When a delivery robot opens its cargo lid in the rain, water drips from the lid's rear seam and hinge onto the computer below. Catch it and lead it away.

Take x aft from the cargo tub's rear wall, y from the centre plane and z above ground. The seam is at x = 28 to 32. The hinge turns about x = 54, z = 626, and moves above z = 570. The computer reaches back to x = 68, plus its plugs, all below z = 465. Below z = 535 the lid's drive stays aft of x = 97. Side frames stand at y = ±122; each has 3.4 mm holes at x = 13 and 31, z = 530. Two 10 mm drain pipes, with 1 mm walls, hang at x = 34, y = ±114.

The part is lowered in from above with its pipes on, past a nut on each frame at x = 82 that sticks in by 2 mm. It carries only water. Build rate: 50 a year.

A tray with sockets, bosses and a sloped floor is easy to sinter and awkward to fold watertight. At 50 a year PA12 needs no mould, and 1.6 mm walls are enough for water.

The tray runs from x = 3 to 88, so it roofs the computer with 20 mm to spare for plugs and stays clear of the lid's drive. It spans the full 244 mm between the frames. The floor's rear half climbs 6 mm, which sends water forward to a flat channel over the pipes. That channel has no fall toward its ends, so a film of water will stay in it.

Each pipe is bonded into a 12 mm deep socket. The outlet above it is 8 mm, the same as the pipe's bore, so no edge holds dirt.

Four bosses inside the end walls take tapping screws. The rear corners are cut off by 16 mm to pass the nuts on the way down.

The part in CadQuery (millimetres):

```python
"""Gutter. Roofs the computer and its plugs, and catches what drips from the open lid and its hinge, up to 19 degrees aft of plumb; a pipe at each end drains it. Here x runs from the robot's own origin, and the tub's rear wall lies at x = 198."""

import cadquery as cq

NEAR, FAR = -1, 1  # the robot's two sides; its nose points to -x
PILOT_HOLE = 2.3
LEAD_IN, BOND = 0.5, 0.1
PIPE_D = 10
PIPE_WALL = 1
PIPE_SOCKET = 12
PIPE_SPOTS = [(232, -114), (232, 114)]
FRAME_Y = 122
GUTTER_X, GUTTER_Z, GUTTER_FALL, GUTTER_WALL, GUTTER_SCREWS = (201, 286), (518, 534), 6, 1.6, [(211, 530), (229, 530)]
GUTTER_CORNER = 16  # cut off, to pass the frames' nuts

(front, back), (low, top), knee = GUTTER_X, GUTTER_Z, PIPE_SPOTS[0][0] + PIPE_D


def trough(wall):
    """The gutter's outline, drawn in by a wall on all sides but the top."""
    return (
        cq.Workplane("XZ")
        .polyline([(front + wall, low + wall), (knee, low + wall), (back - wall, low + GUTTER_FALL + wall), (back - wall, top), (front + wall, top)])
        .close()
        .extrude(FRAME_Y - wall, both=True)
        .edges("|Z")
        .edges(">X")
        .chamfer(GUTTER_CORNER - wall / 2)
    )


gutter = trough(0).cut(trough(GUTTER_WALL))

for side in (NEAR, FAR):
    screws = cq.Workplane("XZ", origin=(0, side * FRAME_Y, 0)).pushPoints(GUTTER_SCREWS)
    gutter = gutter.union(screws.circle(7 / 2).extrude(side * 11))
    gutter = gutter.cut(screws.circle(PILOT_HOLE / 2).extrude(side * 9))

sockets = cq.Workplane("XY", origin=(0, 0, low - PIPE_SOCKET)).pushPoints(PIPE_SPOTS)
gutter = gutter.union(sockets.circle(PIPE_D / 2 + GUTTER_WALL).extrude(PIPE_SOCKET))
gutter = gutter.cut(sockets.circle(PIPE_D / 2 + BOND).extrude(PIPE_SOCKET))
gutter = gutter.faces("<Z").edges().chamfer(LEAD_IN)

drains = cq.Workplane("XY", origin=(0, 0, low)).pushPoints(PIPE_SPOTS).circle(PIPE_D / 2 - PIPE_WALL).extrude(GUTTER_WALL)
result = gutter.cut(drains)
```
